Each of our drones carries two small water pumps outside its tank. Design what holds one of them; ten a year.

Datum: the pump's axis at the foot of its head, z up, the tank toward -y. The head is up to 47 mm wide and 32 mm deep, and ends at z = 32. Above it the motor, 27.5 mm across, reaches z = 77. Two straps close round the motor's outer half at z = 37.5 and 72. Each is 7 mm high, with M3 holes at x = ±20 and its face at y = 0.4.

The support is a flat face at y = -29.5, from z = 74 to 103, with M3 threads at x = 0, z = 85 and 96. The second pump's axis is 91 mm away. A sensor boom passes above z = 77, starting 23 mm from your axis on that side.

Pump, hose and water pull with 3 N when the drone climbs hard. The motor vibrates, and there is spray.

The pump hangs 29.5 mm out from its support, and mostly below it. I join two saddles with one spine and print the whole in PA12.

The spine is 20 mm wide and 7 mm thick, and runs from z = 34 to 101. Its top is screwed to the support. The 3 N load tips it with 89 N mm, which the upper screw holds with about 4 N against the support's lower edge.

The saddles are 7 mm high, like the straps, and cup half of the motor near both its ends, so the motor can't rock. The lower one starts 2 mm above the head. The upper one ends at z = 75.5, under the sensor boom. Their faces stop at y = -0.4, so a 0.8 mm gap to the straps lets the screws squeeze the motor. The ears are 55 mm across, which leaves 36 mm between the two pumps' brackets.

The part in build123d (millimetres):

```python
"""Pump bracket. A spine with two saddles; its origin is on the pump's axis, at the foot of the head."""

from build123d import *

CLEAR_M3 = 3.4
CLAMP_GAP = 0.8
RIM = (245, 205)
PUMP_Y = 132
PUMP_D = 27.5
PUMP_STRAPS, SADDLE_W, SADDLE_H, SADDLE_PITCH, SADDLE_EAR = (37.5, 72), 55, 7, 40, 3
BRACKET_W, BRACKET_T, BRACKET_SCREWS = 20, 7, (85, 96)
CUT = Mode.SUBTRACT

back = RIM[1] / 2 - PUMP_Y
with BuildPart() as part:
    with Locations((0, back, PUMP_STRAPS[0] - SADDLE_H / 2)):
        Box(BRACKET_W, BRACKET_T, BRACKET_SCREWS[1] + 5 - PUMP_STRAPS[0] + SADDLE_H / 2, align=(Align.CENTER, Align.MIN, Align.MIN))
    with BuildSketch(*[Plane.XY.offset(z - SADDLE_H / 2) for z in PUMP_STRAPS]):
        near, far = -CLAMP_GAP / 2, back + BRACKET_T
        half = [(SADDLE_W / 2, near), (SADDLE_W / 2, -SADDLE_EAR), (PUMP_D / 2 + 3, -SADDLE_EAR), (PUMP_D / 2, far + 4), (BRACKET_W / 2, far)]
        Polygon(*[(-x, y) for x, y in half], *reversed(half), align=None)
        with Locations((0, far)):
            Rectangle(BRACKET_W, 2)
        Circle(PUMP_D / 2, mode=CUT)
    extrude(amount=SADDLE_H)
    with Locations(*[Plane((x, -SADDLE_EAR, z), z_dir=(0, -1, 0)) for x in (-SADDLE_PITCH / 2, SADDLE_PITCH / 2) for z in PUMP_STRAPS]):
        Hole(CLEAR_M3 / 2, SADDLE_EAR)
    with Locations(*[Plane((0, far, z), z_dir=(0, 1, 0)) for z in BRACKET_SCREWS]):
        Hole(CLEAR_M3 / 2, BRACKET_T)

result = part.part
```
